We need 1,000,000 covers a year to close the open side of a clear polystyrene culture flask, gas- and liquid-tight at 0.1 bar, and to carry up to three filled flasks, about 5 N, stacked on top. Heights run from the flask's standing plane: the tray's flange reaches from 0.5 to 190 mm, is 115.7 mm wide up to 132 mm and then draws in at 30° a side, its corners are rounded to 7.5 mm at the heel and 5 mm elsewhere, and its 3 mm wide face has a groove 2 mm from the edge, 1.2 mm wide narrowing to 1 mm, and 0.3 mm deep. The flask above rests on a rib 1.5 mm high, whose outer edge at the tip is 3.5 mm inside that outline at sides and heel but ends at 169.6 mm toward the neck, with its middle 17 mm open there, and it must not slide.

To weld to the tray and stay clear, the cover is medical polystyrene, injection moulded as an even 1.5 mm plate with the flange's outline.

**Inside.** A ridge 1 mm wide and 0.8 mm high meets the groove. Its section is 0.44 mm² against the groove's 0.33, so the melt fills it. A bevelled lip 1 mm high fits inside the tray's wall with 0.2 mm of play. It is already 0.5 mm in when the ridge touches, so the cover is located before welding starts.

**Outside.** A rim 1.4 mm high runs above the ridge, where the welding horn presses. Its inner edge is 2.5 mm from the outline, which leaves the rib above about 1 mm of play at sides and heel. Toward the neck the rim is too far away to help, so a T-shaped stop stands at 172.5 mm. Its bar is 30 mm long and catches the rib on both sides of the 17 mm opening.

The edge gate sits in a notch 0.6 mm deep at the heel, and its stub stays within the outline.

The part in FreeCAD (millimetres):

```python
"""Cover, upright: z is the height above the standing plane, y runs from the rim's top into the tray."""

import math
import FreeCAD as App
import Part
from FreeCAD import Vector

WIDTH = 115.7
BODY_H = 190
HEEL_Z = 0.5  # the flange's lower edge, above the standing plane
SHOULDER_Z, SHOULDER_ANGLE = 132, 30
HEEL_R, CORNER_R = 7.5, 5
WALL = 1.5
RIM_H, RIM_W, RIM_INSET = 1.4, 1.4, 1.8  # takes the welding horn, and the foot of the next flask in a stack
STOP_Z, STOP_L, STOP_W, STOP_H = 172.5, 30, 1, 1  # T rib: keeps that foot from sliding toward the neck
LIP_H, LIP_W, LIP_TIP, LIP_PLAY = 1, 1.3, 0.5, 0.2  # locates the cover inside the tray's walls; bevelled, so that the gap drains
NOTCH_W, NOTCH_D, STUB_W = 12, 0.6, 3  # the gate's stub stays in a notch in the heel's edge
RIB_DRAFT = 10
SEAM_Y = RIM_H + WALL
FLANGE = 1.5
WELD_INSET = 2  # under the rim and over the tray's wall
RIDGE_W, RIDGE_TIP, RIDGE_H = 1, 0.1, 0.8  # energy director, drawn unmelted: it sinks 0.5, and is a third more than fills the groove


def slope(degrees):
    return math.tan(math.radians(degrees))


def outline(y, inset=0):
    """The flange's outline at y, drawn in by inset."""
    top = WIDTH / 2 - (BODY_H - SHOULDER_Z) * slope(SHOULDER_ANGLE)
    # rounded corners: centre x and z, radius, start and end angle
    side = [
        (WIDTH / 2 - HEEL_R, HEEL_Z + HEEL_R, HEEL_R, -90, 0),
        (WIDTH / 2 - CORNER_R, SHOULDER_Z - CORNER_R * slope(SHOULDER_ANGLE / 2), CORNER_R, 0, SHOULDER_ANGLE),
        (top - CORNER_R * slope((90 - SHOULDER_ANGLE) / 2), BODY_H - CORNER_R, CORNER_R, SHOULDER_ANGLE, 90),
    ]
    corners = side + [(-x, z, r, 180 - end, 180 - start) for x, z, r, start, end in reversed(side)]
    arcs = []
    for x, z, r, start, end in corners:
        arcs.append([
            Vector(x + (r - inset) * math.cos(math.radians(a)), y, z + (r - inset) * math.sin(math.radians(a)))
            for a in (start, (start + end) / 2, end)
        ])
    edges = []
    for arc, following in zip(arcs, arcs[1:] + arcs[:1]):
        edges.append(Part.Arc(*arc).toShape())
        edges.append(Part.LineSegment(arc[2], following[0]).toShape())
    return Part.Wire(edges)


def bead(y, inset, root, tip, height):
    """A rib that follows the outline, inset from it, and narrows from root to tip."""
    outer, inner = [
        Part.makeLoft([outline(y, inset + way * root / 2), outline(y + height, inset + way * tip / 2)], True, True)
        for way in (-1, 1)
    ]
    return outer.cut(inner)


def stop(y, inset=0):
    """The T rib's outline at y, drawn in by inset."""
    x = (STOP_L - STOP_W) / 2
    w = STOP_W / 2 - inset
    end = BODY_H - RIM_INSET - inset
    right = Part.Arc(Vector(x, y, STOP_Z - w), Vector(x + w, y, STOP_Z), Vector(x, y, STOP_Z + w))
    stem = Part.makePolygon([
        Vector(x, y, STOP_Z + w),
        Vector(w, y, STOP_Z + w),
        Vector(w, y, end),
        Vector(-w, y, end),
        Vector(-w, y, STOP_Z + w),
        Vector(-x, y, STOP_Z + w),
    ])
    left = Part.Arc(Vector(-x, y, STOP_Z + w), Vector(-x - w, y, STOP_Z), Vector(-x, y, STOP_Z - w))
    foot = Part.LineSegment(Vector(-x, y, STOP_Z - w), Vector(x, y, STOP_Z - w))
    return Part.Wire([right.toShape()] + stem.Edges + [left.toShape(), foot.toShape()])


plate = Part.Face(outline(SEAM_Y)).extrude(Vector(0, -WALL, 0))
notch = Part.Face(Part.makePolygon([
    Vector(-NOTCH_W / 2, SEAM_Y, HEEL_Z),
    Vector(NOTCH_W / 2, SEAM_Y, HEEL_Z),
    Vector(NOTCH_W / 2 - NOTCH_D, SEAM_Y, HEEL_Z + NOTCH_D),
    Vector(-NOTCH_W / 2 + NOTCH_D, SEAM_Y, HEEL_Z + NOTCH_D),
    Vector(-NOTCH_W / 2, SEAM_Y, HEEL_Z),
])).extrude(Vector(0, -WALL, 0))
stub = Part.makeBox(STUB_W, WALL, NOTCH_D, Vector(-STUB_W / 2, RIM_H, HEEL_Z))
plate = plate.cut(notch.cut(stub))

# outside: rim and T rib
rim = bead(RIM_H, RIM_INSET, RIM_W, RIM_W - 2 * RIM_H * slope(RIB_DRAFT), -RIM_H)
t_rib = Part.makeLoft([stop(RIM_H), stop(RIM_H - STOP_H, STOP_H * slope(RIB_DRAFT))], True, True)
# inside: weld ridge and locating lip
ridge = bead(SEAM_Y, WELD_INSET, RIDGE_W, RIDGE_TIP, RIDGE_H)
lip = bead(SEAM_Y, FLANGE + WALL + LIP_PLAY + LIP_W / 2, LIP_W, LIP_TIP, LIP_H)

result = plate.fuse(rim).fuse(t_rib).fuse(ridge).fuse(lip).removeSplitter()
Part.show(result)
```
